A research submarine hangs from two lift points on an aluminium beam, and under the beam at each point two rows of five M16 screws need threads that survive sea water and repeated tightening. Each row wants one part, four a year in all. Along the beam from the lift eye's centre the screws stand at -35, 35, 72, 112 and 150 mm; the rows lie 90 mm apart, each screw is 65 mm long and passes 43 mm of clamped parts, and is tightened to 50 kN. Below the beam there is a groove 42 mm wide and 24 mm deep, and the eye carries 18 kN at rest and 36 kN in a snatch.

Threads cut in the aluminium beam would wear and corrode, and ten loose nuts can't be held in a closed groove. One tapped bar for each row solves both. It is 316 stainless, sawn from 40 x 20 mm flat bar and tapped in a jig. The screws are stainless too, and would seize in it if they were tightened dry. So the threads are cleaned each time, and the screws go in slowly with fresh medium thread locker, which lubricates them while it is wet.

At 20 mm thick it gives 1.25 diameters of thread. The screws reach 22 mm below the beam, so they fill the thread and still clear the groove's floor by 2 mm.

The five screws pull the bar up with 250 kN. Its top face, less the holes, has about 8,300 mm², which puts 30 MPa on the aluminium.

The 40 mm width leaves 12 mm of steel beside each thread and can't turn in the groove. The length is 235 mm, with 25 mm from the last hole's centre to each end.

CAD program (OpenSCAD, mm):

```openscad
// Nut bar. The origin is the middle of its top face, 57.5 mm along the beam from the lift eye's centre, toward the screw at 150.

$fn = 96;
eps = 0.01;

NUT_BAR = [40, 235, 20];
PAD_SCREW_Y = [-35, 35, 72, 112, 150];
PAD_SCREW = 16;

NUT_BAR_Y = (PAD_SCREW_Y[0] + PAD_SCREW_Y[len(PAD_SCREW_Y) - 1]) / 2;

// Lies under the beam, so that the crane's load hangs on stainless threads only
module bar() {
    difference() {
        translate([-NUT_BAR[0] / 2, -NUT_BAR[1] / 2, -NUT_BAR[2]])
            cube(NUT_BAR);
        for (y = PAD_SCREW_Y)
            translate([0, y - NUT_BAR_Y, -NUT_BAR[2] - eps])
                cylinder(d = PAD_SCREW, h = NUT_BAR[2] + 2 * eps);
    }
}

bar();
```
